The customer's motor drives our screw through a curved-jaw coupling with an elastic spider. We supply the half on the screw.

Distances are forward from the axis's motor face. The screw's end is 10 mm in diameter, ends at 7.5 and has an M5 thread in its centre. Round it, a centring ring for the motor stands 2.7 proud of the face; the 33 mm recess in this ring reaches down to 1.2 behind the face. The spider calls for a 30 mm hub with three jaws at 120°, 17 mm inside, 28° wide there and 40° at the rim, with hollow flanks of 12 mm radius, running from 15 to 25.5. The hub carries 2.5 Nm at 3000 rpm in both directions and 290 N radially. It must come off for bearing changes without harming the shaft, which has no keyway. Quantity: 3,000 a year.

With no keyway, the hub has to grip by friction and let go again, so it is a clamp: one slit, 1 mm wide, closed by an M4 screw across it, 10 mm off the axis. With 3 kN in the screw and a friction of 0.15, it holds at least 0.15 × 3000 × 10 = 4.5 Nm, against 2.5.

6061-T6 keeps the inertia low. Outside and bore are turned in one chucking; jaws, screw pocket and slit follow. The body is 15.5 mm long and starts 0.5 mm behind the motor face, inside the recess. Its bore is 8 mm deep, so the shaft's end meets the floor. An M5 screw through that floor only holds the hub on; its head sinks into a recess 4 mm deep in the body's front.

The slit comes out between two jaws, so no jaw is cut. Two shallow drilled holes trim the hub's balance, but only by some 0.2 g mm. With the clamp screw in, about 3 g mm remain on the slit's side; at 3000 rpm they pull with 0.3 N, which is harmless beside the 290 N.

CAD program (FreeCAD, mm):

```python
"""Coupling hub. z = 0 is the body's rear face, 0.5 mm behind the axis's motor face; +z points forward."""

import math
import FreeCAD as App
import Part
from FreeCAD import Vector

CLEARANCE = {4: 4.5, 5: 5.5}
HUB_D = 30
HUB_L = 15.5
HUB_BORE, HUB_BORE_DEPTH = 10, 8
HUB_RECESS_D, HUB_RECESS_DEPTH = 9.4, 4
HUB_GROOVE_Z, HUB_GROOVE_W, HUB_GROOVE_DEPTH = 11, 1.5, 0.25
JAW_L, JAW_INNER_R, JAW_FLANK_R = 10.5, 8.5, 12
JAW_INNER_HALF, JAW_OUTER_HALF = 14, 20  # half angles
JAW_ANGLES = (60, 180, 300)
JAW_CHAMFER = 0.4
SLIT_W = 1
CLAMP_OFFSET, CLAMP_Z, CLAMP_SEAT_X, CLAMP_POCKET_W = 10, 5.3, 4.5, 7.5
BALANCE_ANGLES, BALANCE_Z, BALANCE_D, BALANCE_DEPTH = (5, 80), 6.5, 2, 1  # two balancing holes

X, Z = Vector(1, 0, 0), Vector(0, 0, 1)


def turned(points):
    """A solid of revolution about z from its (radius, z) corners."""
    corners = [Vector(0, radius, z) for radius, z in points]
    return Part.Face(Part.makePolygon(corners + corners[:1])).revolve(Vector(), Z, 360)


def point_of(d):
    """Length of a 118 degree drill's point."""
    return d / 2 / math.tan(math.radians(59))


def drilled(d, depth):
    """Cutter for a blind hole that runs from z = 0 down."""
    # the cutter also stands proud of the face by the hole's depth
    return turned([(0, depth), (d / 2, depth), (d / 2, -depth), (0, -depth - point_of(d))])


def facing(at, normal):
    """The place on a face whose z points out of the metal."""
    return App.Placement(at, App.Rotation(Z, normal))


def jaw_corners():
    """Inner and outer corner of the jaw that lies on +x, on its +y flank."""
    return [Vector(r * math.cos(math.radians(a)), r * math.sin(math.radians(a)), HUB_L)
            for r, a in ((JAW_INNER_R, JAW_INNER_HALF), (HUB_D / 2, JAW_OUTER_HALF))]


def balance_holes():
    """Place and outward direction of the hub's balancing holes."""
    ways = [Vector(math.cos(math.radians(angle)), math.sin(math.radians(angle)), 0) for angle in BALANCE_ANGLES]
    return [(way * (HUB_D / 2) + Vector(0, 0, BALANCE_Z), way) for way in ways]


r, c, (inner, outer) = HUB_D / 2, 0.3, jaw_corners()
bore, hole, recess, floor = HUB_BORE / 2, CLEARANCE[5] / 2, HUB_RECESS_D / 2, HUB_L - HUB_RECESS_DEPTH
groove = r - HUB_GROOVE_DEPTH

# jaw on +x, with hollow flanks
chord = outer - inner
sagitta = JAW_FLANK_R - math.sqrt(JAW_FLANK_R ** 2 - (chord.Length / 2) ** 2)
flank = (inner + outer) * 0.5 + Vector(chord.y, -chord.x, 0) * (sagitta / chord.Length)
inner_low, outer_low, flank_low = [Vector(p.x, -p.y, p.z) for p in (inner, outer, flank)]
jaw_wire = Part.Wire([
    Part.Arc(inner_low, Vector(JAW_INNER_R, 0, HUB_L), inner).toShape(),
    Part.Arc(inner, flank, outer).toShape(),
    Part.Arc(outer, Vector(r, 0, HUB_L), outer_low).toShape(),
    Part.Arc(outer_low, flank_low, inner_low).toShape(),
])
jaw = Part.Face(jaw_wire).extrude(Vector(0, 0, JAW_L))
jaw = jaw.makeChamfer(JAW_CHAMFER, [e for e in jaw.Edges if e.CenterOfMass.z > HUB_L + JAW_L - 0.001])

hub = turned([
    (bore + c, 0), (r - c, 0), (r, c), (r, HUB_GROOVE_Z), (groove, HUB_GROOVE_Z), (groove, HUB_GROOVE_Z + HUB_GROOVE_W), (r, HUB_GROOVE_Z + HUB_GROOVE_W), (r, HUB_L),
    (recess + c, HUB_L), (recess, HUB_L - c), (recess, floor), (hole, floor), (hole, HUB_BORE_DEPTH), (bore, HUB_BORE_DEPTH), (bore, c)])
hub = hub.cut(Part.makeBox(SLIT_W, 2 * r, HUB_L, Vector(-SLIT_W / 2, 0, 0)))
hub = hub.fuse([jaw.rotated(Vector(), Z, angle) for angle in JAW_ANGLES]).removeSplitter()

# clamp screw: clearance on the head's side of the slit, thread on the other
clamp = Vector(0, CLAMP_OFFSET, CLAMP_Z)
hub = hub.cut(Part.makeCylinder(CLEARANCE[4] / 2, r, clamp, X))
hub = hub.cut(Part.makeCylinder(2, r, clamp, -X))

# pocket for the screw's head, open to the outside
low, high = CLAMP_Z - CLAMP_POCKET_W / 2, CLAMP_Z + CLAMP_POCKET_W / 2
a, b = Vector(CLAMP_SEAT_X, CLAMP_OFFSET, high), Vector(CLAMP_SEAT_X, CLAMP_OFFSET, low)
pocket_wire = Part.Wire([
    Part.Arc(a, Vector(CLAMP_SEAT_X, CLAMP_OFFSET - CLAMP_POCKET_W / 2, CLAMP_Z), b).toShape(),
    *Part.makePolygon([b, Vector(CLAMP_SEAT_X, r, low), Vector(CLAMP_SEAT_X, r, high), a]).Edges,
])
hub = hub.cut(Part.Face(pocket_wire).extrude(X * r))

for at, out in balance_holes():
    hub = hub.cut(drilled(BALANCE_D, BALANCE_DEPTH).transformed(facing(at, out).toMatrix()))

result = hub
Part.show(result)
```
